- One of two long members in the base of a palletizing station; 400 a year. One form should serve left and right.
- It spans 1,470 mm between two steel beams, each 120 high, and is welded flush to them. Measure from the front end and the underside.
- Truck tines of 100 x 40 pass straight through, centred at 250 and 910, 60 up. Each carries a quarter of 385 kg here; allow double for jolts.
- A 4 mm floor plate, welded in between the walls and flush with the underside, closes the rail. A levelling post 32 across stands inside at 580, under the top, and comes out below through the floor, to which it is welded.
- A sensor on a plate sits on the outer side at 50, 35 up, held by two M6 screws 52 apart. Sensor and nut, 28 over corners, must draw out; the lead leaves inward.
- The column's pad begins 140 from the outer face.
- The shop's mill travels 1,000 mm.

At 1,470 mm the rail is too long for the mill, so I cut every opening by laser in flat 4 mm S235 and then fold it. The result is a channel 130 wide and 120 high, open below until the floor is welded in; the post then goes in through the floor's hole. Its inside width, 122, exceeds the 116 inside its legs by only 6. At the second bend the first leg's edge therefore ends 4 mm from the punch's middle and 168 mm up, which takes a gooseneck punch taller than that.

The tine windows are 140 x 52 with 10 mm corners: 20 mm free at each side, 6 above and below. Above each window 34 mm of wall remains. Doubled, one wall takes 944 N; as a simple strip over 140 mm that gives 33,000 / 771 = 43 MPa, well inside S235.

The 32 mm sensor port lets the nut through. Port and 9 mm rivet-nut holes are cut in both walls, so the same rail fits either side and the lead has its way out.

The model, in build123d:

```python
"""Side rail. A folded channel, open below, along Y from its front end; it serves on either side, with the sensor's plate on one wall and the lead through the other.

Z = 0 lies at half its height, 60 over the underside. BEAM_FRONT, BASE_REAR, SENSOR_Y and FORKS count from the column's axis, FRAME_Z and SENSOR_Z from the ground.
"""

from build123d import *

RIVET_NUT = {6: (9, 15, 6), 10: (13, 21, 8)}  # hole, length, start of the thread
FRAME_Z, FRAME_H, FRAME_WALL, FRAME_CORNER = 25, 120, 4, 8
BEAM_W = 160
BEAM_FRONT = -740
BASE_REAR = 990
RAIL_W = 100
SIDE_W = 130  # of the side rails, which are folded, and so wider inside than they are deep
RAIL_LENGTH = BASE_REAR - RAIL_W - BEAM_FRONT - BEAM_W
SENSOR_Y = -530
SENSOR_Z = 60
SENSOR_SCREWS = [(-26, 0), (26, 0)]
SENSOR_PORT = 32
FORKS, FORK_WINDOW = (-330, 330), (140, 52, 10)  # for tines of 100 x 40
SHEET, BEND = 2, 2
UP = Vector(0, 0, 1)
BELOW = (Align.CENTER, Align.CENTER, Align.MAX)


def inset(points, by, closed=False):
    """The polyline that runs at a distance to the left of points."""
    spots, out = [Vector(*p) for p in points], []
    left = lambda a, b: UP.cross(b - a).normalized()
    for k, spot in enumerate(spots):
        before = left(spots[k - 1], spot) if k or closed else None
        after = left(spot, spots[(k + 1) % len(spots)]) if k + 1 < len(spots) or closed else None
        a, b = before if before is not None else after, after if after is not None else before
        out.append(spot + (a + b) * (by / (1 + a.dot(b))))
    return out


def bent_section(plane, points, thickness=SHEET, radius=BEND):
    """Section of bent sheet whose outside runs through points, turning left at each bend."""
    inside = inset(points, thickness)
    with BuildSketch(plane) as section:
        with BuildLine():
            FilletPolyline(*points, radius=radius + thickness)
            FilletPolyline(*inside, radius=radius)
            Line(points[0], inside[0])
            Line(points[-1], inside[-1])
        make_face()
    return section.sketch


def spots(plane, points, z=0, down=False):
    """Places at points of a plane, z off it; down turns them over."""
    return [plane.location * Location((*p, z), (180 * down, 0, 0)) for p in points]


def drill(places, diameter, depth):
    with Locations(*places):
        Cylinder(diameter / 2, depth, align=BELOW, mode=Mode.SUBTRACT)


FRAME_MIDDLE = FRAME_Z + FRAME_H / 2
RAIL_START = BEAM_FRONT + BEAM_W
RAIL_SENSOR = [Plane((side * SIDE_W / 2, SENSOR_Y - RAIL_START, SENSOR_Z - FRAME_MIDDLE), (0, side, 0), (side, 0, 0)).location for side in (-1, 1)]
RAIL_SENSOR_SCREWS = [spot for port in RAIL_SENSOR for spot in spots(Plane(port), SENSOR_SCREWS)]

x, z = SIDE_W / 2, FRAME_H / 2
with BuildPart() as part:
    extrude(bent_section(Plane.XZ, [(x, -z), (x, z), (-x, z), (-x, -z)], FRAME_WALL, FRAME_CORNER - FRAME_WALL), amount=RAIL_LENGTH, dir=(0, 1, 0))
    with BuildSketch(Plane.YZ):
        with Locations(*[(y - RAIL_START, 0) for y in FORKS]):
            RectangleRounded(*FORK_WINDOW)
    extrude(amount=x, both=True, mode=Mode.SUBTRACT)
    drill(RAIL_SENSOR, SENSOR_PORT, FRAME_WALL)
    drill(RAIL_SENSOR_SCREWS, RIVET_NUT[6][0], FRAME_WALL)

result = part.part
```
